48 a year: the motor shaft inside a compact geared drive. It runs at up to 3,050 rpm with 1.8 Nm at most, and in most of the drives a fixed or slowly turning cable tube of 19 mm passes through it. In the others a 20 mm sealing cap is pressed into its bore at the gear end.

Heights are from its gear end. The gear's wave generator, bore 24 mm, sits from 0 to 9 mm. Two 25 × 32 × 4 mm ball bearings start at 9 and 28.5 mm. The magnet rotor, bore 30 mm and 12 mm long, starts at 15.5 mm and is bonded. A brake hub of bore 24 mm starts at 36 mm. An encoder ring of bore 22 mm starts at 43 mm; its back plate closes the space at 46.4 mm. The ring must come off for service.

The wave generator is pressed on last at its end, with up to 3 kN, while the other end of the shaft stands on an anvil. Each piece needs a definite axial place. The inside is dry and closed.

Everything on this shaft is located by steps, so I put the largest diameter, a 33 mm shoulder, beside the rotor and let the shaft step down both ways. Each piece then slides on from its own end and stops on a shoulder. The brake hub's step is only 0.49 mm high. A 0.3 mm chamfer on it would leave 0.19 mm of flat face, and a hub with the same chamfer in its bore would miss that by 0.11 mm. So the step's chamfer is 0.1 mm, which leaves 0.39 mm and still leads the bearing on. I ask the brake's designer to have the edge of the hub's bore broken by 0.2 mm at most; hub and step then meet over 0.19 mm all round. The wave generator's step is as low and keeps 0.29 mm of flat, but there the bearing's inner ring, which stands on a 27 mm collar, ends level with the step and stops the wave generator too.

It is turned from 303 stainless and its seats are ground. Stainless needs no plating that would change the fits. The seats are 24.03 mm for wave generator and brake hub, a firm press, and 25.007 mm for the bearings. The encoder ring's is 22.02 mm, light enough for a puller. The rotor's is 29.96 mm, which leaves room for adhesive.

A 20 mm bore clears the cable tube by 0.5 mm all round. That leaves a 1 mm wall under the encoder ring, the thinnest place. Torque hardly loads the shaft, but pressing does: 3,000 N on the chamfered end face of 46 mm² is 65 MPa, well below yield. The shaft is 46.3 mm long, just short of the ring's back plate.

The part in build123d (millimetres):

```python
"""Rotor shaft. Hollow; carries wave generator, rotor, brake hub and encoder ring, each against a shoulder.
z runs from the drive's output face toward the encoder ring; the shaft's gear end is at z = 49"""

import math
from build123d import *

def sin(angle):
    return math.sin(math.radians(angle))


def tan(angle):
    return math.tan(math.radians(angle))


PLAY = 0.04  # off the diameter of a spigot or a bonded shaft
TIGHT, SNUG = 0.03, 0.02  # on the diameter of a pressed shaft, and under a ring that is pulled off for service
SHAFT_SEAT = 0.007
LEAD = 0.5  # lead-in chamfer
HUB_EDGE = 0.1  # chamfer on the brake hub's shoulder, small because the step is only 0.49 high
TRIPOD = 6.35  # thread 1/4-20 UNC
PITCH = {3: 0.5, 4: 0.7, 5: 0.8, 6: 1, TRIPOD: 1.27, 8: 1.25, 10: 1.5, 12: 1, 16: 1}  # of threads, by diameter; this shaft has none
FLEX_Z = 25
GEAR_BORE = 12
GEAR_L = 34
SPLINE_W = 10
WEB_Z = FLEX_Z + GEAR_L
SPLINE_Z, GEAR_TOP = WEB_Z - SPLINE_W, WEB_Z - 1
BALL_IN = 12.5
BALL_W = 4
BALL_Z = (GEAR_TOP, 77.5)
ROTOR_IN = 15
ROTOR_Z = 64.5
SHAFT_IN, SHAFT_TOP = 10, 95.3
PLATE_Z = 79
PLATE_T = 5
BRAKE_Z = PLATE_Z + PLATE_T
RING_SEAT_R = 11
ROTOR_RING_Z = 92


def pilot(hole):
    """Diameter and depth of the drill that goes before a tap or reamer."""
    if hole.kind == "tap":
        return round(hole.d - PITCH[hole.d], 1), hole.depth + 3 * PITCH[hole.d] * hole.blind
    if hole.kind == "ream":
        return round(hole.d - 0.2, 1), hole.depth
    return hole.d, hole.depth


def drill(holes):
    tools = [h.at * Pos(0, 0, -depth) * Solid.make_cylinder(d / 2, depth) for h in holes for d, depth in [(h.d, h.depth), *[pilot(h)] * (pilot(h)[1] > h.depth)]]
    add(tools, mode=Mode.SUBTRACT)


def chamfered(profile):
    """The corners of a profile; a third number on a corner is its chamfer."""
    points = []
    for before, here, after in zip(profile[-1:] + profile[:-1], profile, profile[1:] + profile[:1]):
        corner = Vector(*here[:2])
        steps = [(Vector(*other[:2]) - corner).normalized() * here[2] for other in (before, after)] if len(here) > 2 else [Vector()]
        points += [((corner + step).X, (corner + step).Y) for step in steps]
    return points


def outline(corners):
    """A face through corners; a third number on a corner is its radius."""
    points, ends, arcs = [Vector(*c[:2]) for c in corners], [], []
    for k, corner in enumerate(corners):
        back, on = ((points[n % len(points)] - points[k]).normalized() for n in (k - 1, k + 1))
        radius, half = corner[2] if len(corner) > 2 else 0, back.get_angle(on) / 2
        ends.append([points[k] + way * (radius and radius / tan(half)) for way in (back, on)])
        if radius:
            arcs.append(Edge.make_three_point_arc(ends[k][0], points[k] + (back + on).normalized() * (radius / sin(half) - radius), ends[k][1]))
    face = Face(Wire([Edge.make_line(ends[k - 1][1], ends[k][0]) for k in range(len(points))] + arcs))
    return face if face.normal_at().Z > 0 else -face


def turn(profile, mode=Mode.ADD):
    """Revolves a profile of (radius, z) about z."""
    revolve(Plane.XZ * outline(chamfered(profile)), Axis.Z, mode=mode)


COLLAR_Z = BALL_Z[0] + BALL_W
COLLAR_R = BALL_IN + 1
BALL_SEAT, GEAR_SEAT, RING_SEAT = BALL_IN + SHAFT_SEAT / 2, GEAR_BORE + TIGHT / 2, RING_SEAT_R + SNUG / 2
ROTOR_SHAFT = [(SHAFT_IN, SPLINE_Z, 0.3), (GEAR_SEAT, SPLINE_Z, LEAD), (GEAR_SEAT, GEAR_TOP), (BALL_SEAT, GEAR_TOP, 0.2), (BALL_SEAT, COLLAR_Z), (COLLAR_R, COLLAR_Z), (COLLAR_R, COLLAR_Z + 1),
               (16.5, COLLAR_Z + 1), (16.5, ROTOR_Z), (ROTOR_IN - PLAY / 2, ROTOR_Z), (ROTOR_IN - PLAY / 2, BALL_Z[1] - 1, LEAD), (COLLAR_R, BALL_Z[1] - 1), (COLLAR_R, BALL_Z[1]),
               (BALL_SEAT, BALL_Z[1]), (BALL_SEAT, BRAKE_Z + 1, HUB_EDGE), (GEAR_SEAT, BRAKE_Z + 1), (GEAR_SEAT, ROTOR_RING_Z, 0.3), (RING_SEAT, ROTOR_RING_Z), (RING_SEAT, SHAFT_TOP, 0.3), (SHAFT_IN, SHAFT_TOP)]
profile = ROTOR_SHAFT
holes = ()

with BuildPart() as part:
    turn(profile)
    if holes:
        drill(holes)

result = part.part
```
